Eleven round cables enter a control box on a laser cutter through 10 mm holes, 20 mm apart, in its 2 mm steel side wall, and one part behind that wall must grip them all, keep them off the cut edges and hold out fine metal dust and oil. From the first hole on, the cables measure 6 mm, four times 3.5 mm, four times 4.5 mm and twice 6 mm, and they are threaded through before their plugs are fitted. The row is centred in a box 266 mm long inside, 16 mm above its floor, whose bend takes up the first 2 mm, and a circuit board begins 43 mm behind the wall; 120 boxes are built a year.

Each cable needs a soft, tight hole behind a larger, sharp one. I cut a single strip from 4 mm NBR sheet, a rubber that stands oil; at 120 a year a mould would not pay.

The eleven holes follow the cables, each 0.8 mm smaller than its own: 5.2, 2.7 and 3.7 mm. A cable may come 0.2 mm thin and a hole cut in rubber 0.3 mm wide, so holes only 0.2 mm smaller could leave a gap of 0.3 mm in diameter for dust and oil; with 0.8 mm, at worst 0.3 mm of grip remains. The rubber thus grips every cable and centres it, so that even a 6 mm one stays 2 mm from the steel edge. The holes need no slits, since the cables go through before their plugs are on.

The strip measures 230 x 24 mm. It overlaps the wall's holes by 7 mm above and below and by 10 mm at the row's ends, which leaves a band to glue. Its lower edge lies 4 mm above the floor, clear of the bend, so it sits flat on the wall.

The part in CadQuery (millimetres):

```python
"""Cable seal.

The origin is the middle of the box's underside, 2 mm below the floor's inner face; z points up from the floor, and the wall with the holes lies at -y.
"""

import cadquery as cq

T = 2  # sheet of the box, bent at an inside radius of T
JUNCTION_SIZE = (270, 220, 80)
ENTRY_Z = 18
SEAL_SIZE = (230, 4, 24)
SEAL_GRIP = 0.8  # a cable may come 0.2 thin, and its hole 0.3 wide
FIELD_PLUGS = {
    "J4": ("Valve terminal-1", 6),
    **{f"J{5 + k}": (f"Lock switch-{k + 1}", 3.5) for k in range(4)},
    **{f"J{9 + k}": (f"Pallet sensor-{k + 1}", 4.5) for k in range(4)},
    "J13": ("Stop body-1", 6),
    "J14": ("Oil pump-1", 6),
}
FIELD_PITCH = 20


def spaced(count, pitch):
    return [(k - (count - 1) / 2) * pitch for k in range(count)]


FIELD_X = dict(zip(FIELD_PLUGS, spaced(len(FIELD_PLUGS), FIELD_PITCH)))

(long, thick, wide), wall = SEAL_SIZE, T - JUNCTION_SIZE[1] / 2

# behind the wall's holes: it grips each cable, and keeps it off the sheet's edge
seal = (
    cq.Workplane("XZ", origin=(0, wall + thick, ENTRY_Z))
    .rect(long, wide)
    .extrude(thick)
    .edges("|Y")
    .fillet(3)
)
for ref, (_, d) in FIELD_PLUGS.items():
    cable = (
        cq.Workplane("XZ", origin=(FIELD_X[ref], wall + thick, ENTRY_Z))
        .circle((d - SEAL_GRIP) / 2)
        .extrude(T + thick)
    )
    seal = seal.cut(cable)

result = seal
```
